The slide lies on this moving table of a microscope stage. Datum: optical axis x = y = 0 at travel zero, y to the back; heights from the fixed lower plate's underside.

- Lower plate: 60° dovetail, 87 mm wide at height 0, 6.5 mm high, y -59 to 68; 3 mm gib on the left; M3 stop screw at (-30, -25), up to height 8.5
- Travel: 34.5 mm forward, 15.5 mm back
- Slide: 76 x 26 mm, at height 17
- Cross bar, travel 70 mm: foot y 42.4 to 47.2, heights 11.5 to 14.5; stem y 44 to 50.4, up past the table; 1 mm gib behind
- Knob post: M12 x 0.75 at (55, 38.5), shoulder at height 0.3; 10 mm pinion above it meshes with the bar's foot
- Condenser: sweeps 22.8 mm diameter at height 6.5, narrower above
- Limits: y 54.5, x 65.3
- 20 N hand in the middle; both travels readable; 2,000 a year

Two slideways cross in this plate, one below and one on top, so it is milled from a single piece of 6061 that keeps them square. Hard anodising protects the sliding faces.

It measures 130 x 113 mm. Above the dovetail channel 10.5 mm remain for the table, and 5 mm under the cross bar's groove. The groove is undercut to the front, which holds the bar's foot down and opens into the pinion's bore.

The window is 73 mm long, the 50 mm of travel plus 23 for the condenser, so the raised condenser clears it everywhere. It is 31 mm wide.

The lower gib's screws sit at y -20, 12 and 44. With the plate fully forward the fixed dovetail begins at y -24.5, so all three still press on it.

A blind slot 53 mm long and 3.4 mm wide runs over the 3 mm stop screw and ends the travel after 50 mm. An M3 thread under the groove takes the bar's own stop. Scales are engraved along the bar and the right edge.

CAD program (CadQuery, mm):

```python
"""Upper plate. The lower plate's underside, height 0, is at z = 135."""

from math import radians, tan
import cadquery as cq

GIB = 3
MESH = 0.07
CLEAR = {2: 2.4, 2.5: 2.9, 3: 3.4, 4: 4.5}
DOVETAIL = 60
MODULE = 0.5
TICK = 0.12
STAGE_X, STAGE_Y, STAGE_Z, CHANNEL_Z, TABLE_Z = 65, (-59, 54), 135, 141.5, 152
LOWER_X = 43.5
Y_RANGE = (-34.5, 15.5)
X_STOP = 30
Y_STOP = (-30, -25)
WINDOW_X, WINDOW_Y = 15.5, (-Y_RANGE[1] - 11.5, -Y_RANGE[0] + 11.5)  # clears the raised condenser over the whole travel
POST = (55, 38.5)
POST_THREAD = (12, 0.75)
X_TEETH = 18
BAR_STEM = (44, 50.4)
BAR_Z = (146.5, 149.5)
BAR_FOOT = POST[1] + MODULE * (X_TEETH / 2 - 1) - MESH
X_GIB_T, X_GIB_Z, X_GIB_SCREWS, Y_GIB_SCREWS = 1, 150, (-35, -5, 25, 55), (-20, 12, 44)
BAR_Y, BAR_WALL = sum(BAR_STEM) / 2, BAR_STEM[1] + X_GIB_T
Y_TICKS = [((STAGE_X - 0.5, y), (STAGE_X - (2.2 if y % 5 else 3), y)) for y in range(-43, 18)]
X_TICKS = [((x, BAR_WALL + 0.2), (x, BAR_WALL + (1.6 if x % 5 else 2.4))) for x in range(-30, 51)]


def dovetail(half, depth):
    """Corners of a dovetail that widens from its root at v = 0 to v = depth."""
    wide = half + depth / tan(radians(DOVETAIL))
    return [(-half, 0), (half, 0), (wide, depth), (-wide, depth)]


def gibbed(half, depth):
    """Corners of a dovetail's channel, with room for a gib on the left."""
    return [(u - GIB / 2, v) for u, v in dovetail(half + GIB / 2, depth)]


def gib_seat(half, depth):
    """The floor of the dimples, on which a gib's screws bear."""
    return -half - depth / 2 / tan(radians(DOVETAIL)) - GIB + 1.1


def ticks(lines, z):
    """Engraved vee lines."""
    cuts = []
    for start, end in lines:
        a, b = cq.Vector(*start, z), cq.Vector(*end, z)
        n = (b - a).normalized().cross(cq.Vector(0, 0, 1)) * TICK
        vee = cq.Wire.makePolygon([a + n, a - n, a - cq.Vector(0, 0, TICK)], close=True)
        cuts.append(cq.Solid.extrudeLinear(vee, [], b - a))
    return cq.Workplane("XY").newObject(cuts)


SKIRT_Z = STAGE_Z + 0.3
Y_SLOT_Z = CHANNEL_Z + 2.5
SLOT_FOOT = BAR_FOOT - 0.25
Y_GIB_X = gib_seat(LOWER_X, CHANNEL_Z - STAGE_Z)
Y_GIB_Z = (STAGE_Z + CHANNEL_Z) / 2
Y_GIB = [(y, 0) for y in Y_GIB_SCREWS]
X_GIB = [(x, 0) for x in X_GIB_SCREWS]

plate = (
    cq.Workplane("XY", origin=(0, sum(STAGE_Y) / 2, SKIRT_Z))
    .rect(2 * STAGE_X, STAGE_Y[1] - STAGE_Y[0])
    .extrude(TABLE_Z - SKIRT_Z)
    .edges("|Z")
    .fillet(4)
)

channel = (
    cq.Workplane("XZ", origin=(0, STAGE_Y[0], STAGE_Z))
    .polyline(gibbed(LOWER_X, CHANNEL_Z - STAGE_Z))
    .close()
    .extrude(-120)
)
window = (
    cq.Workplane("XY", origin=(0, sum(WINDOW_Y) / 2, TABLE_Z))
    .slot2D(WINDOW_Y[1] - WINDOW_Y[0], 2 * WINDOW_X, 90)
    .extrude(-12)
)
plate = plate.cut(channel).cut(window)

# rack bar's stem and foot
stem = cq.Workplane("XY", origin=(0, BAR_STEM[0], BAR_Z[0])).box(
    140, BAR_WALL - BAR_STEM[0], TABLE_Z - BAR_Z[0], centered=(True, False, False)
)
foot = cq.Workplane("XY", origin=(0, SLOT_FOOT, BAR_Z[0])).box(
    140, BAR_Y - SLOT_FOOT, BAR_Z[1] - BAR_Z[0], centered=(True, False, False)
)
plate = plate.cut(stem).cut(foot)

# gib screws
y_clearance = (
    cq.Workplane("YZ", origin=(-STAGE_X, 0, Y_GIB_Z))
    .pushPoints(Y_GIB)
    .circle(CLEAR[2.5] / 2)
    .extrude(9)
)
y_screws = (
    cq.Workplane("YZ", origin=(Y_GIB_X, 0, Y_GIB_Z))
    .pushPoints(Y_GIB)
    .circle(2.5 / 2)
    .extrude(-12)
)
x_screws = (
    cq.Workplane("XZ", origin=(0, STAGE_Y[1] - 3, X_GIB_Z))
    .pushPoints(X_GIB)
    .circle(2 / 2)
    .extrude(-3)
)
plate = plate.cut(y_clearance).cut(y_screws).cut(x_screws)

# the slot that lets an M3 stop screw pass over the travel, and the other stop's hole
stop_slot = (
    cq.Workplane("XY", origin=(Y_STOP[0], Y_STOP[1] - sum(Y_RANGE) / 2, CHANNEL_Z))
    .slot2D(Y_RANGE[1] - Y_RANGE[0] + 3, 3.4, 90)
    .extrude(Y_SLOT_Z - CHANNEL_Z)
)
stop_hole = cq.Workplane("XY", origin=(X_STOP, BAR_Y, CHANNEL_Z)).circle(3 / 2).extrude(6)
plate = plate.cut(stop_slot).cut(stop_hole)

post = cq.Workplane("XY", origin=(*POST, SKIRT_Z))
plate = plate.cut(post.circle(POST_THREAD[0] / 2).extrude(7))
plate = plate.cut(
    post.circle((POST_THREAD[0] - POST_THREAD[1]) / 2).extrude(BAR_Z[1] + 0.5 - SKIRT_Z)
)

result = plate.cut(ticks(X_TICKS + Y_TICKS, TABLE_Z))
```
